Each end of each breaker pole needs a terminal that clamps a stranded wire and passes its 15 A into a copper strap 10 mm wide; that makes 18,000 a year. Taking the strap's top as z 0, the terminal stands on it, held by an M4 screw from below that reaches z 5; the wire comes in level, in a ferrule 12 mm long and 3.9 or 4.9 mm across, through a mouth between z 4.5 and 13, and is tightened from above with a key. The pocket is 15 mm wide and 25 mm high, and the air may reach 50 °C.

A block on a strap, with a wire through it and a screw from each end, is simplest as a length of square bar. I saw it from 13 mm 6061-T6, 19 mm long, then drill and tap it in a jig. Tin keeps oxide from forming between aluminium and copper.

The 7 mm cross bore has its axis at z 9.5, so its floor is at z 6. That leaves 6 mm of thread below the bore, of which the M4 screw fills 5 mm, or 1.25 diameters; its tip at z 5 stays 1 mm short of the wire. Above the bore, from z 13 to 19, another 6 mm carries an M6 clamping screw, one diameter of thread. The bore takes the larger ferrule with 2.1 mm to spare and leaves 3 mm of metal at each side. At 13 mm the block has about 1 mm of room on each side in its pocket, whose walls keep it from turning as the wire is tightened.

The part in FreeCAD (millimetres):

```python
"""Breaker lug."""

import FreeCAD as App
import Part
from FreeCAD import Vector

M4 = 4
M6 = 6
LUG_W, LUG_H, LUG_BORE, LUG_BORE_Z = 13, 19, 7, 9.5

lug = Part.makeBox(LUG_W, LUG_W, LUG_H, Vector(-LUG_W / 2, -LUG_W / 2, 0))
lug = lug.cut(Part.makeCylinder(LUG_BORE / 2, LUG_W, Vector(0, -LUG_W / 2, LUG_BORE_Z), Vector(0, 1, 0)))
lug = lug.cut(Part.makeCylinder(M6 / 2, LUG_H - LUG_BORE_Z, Vector(0, 0, LUG_BORE_Z)))
lug = lug.cut(Part.makeCylinder(M4 / 2, LUG_BORE_Z))

result = lug
Part.show(result)
```
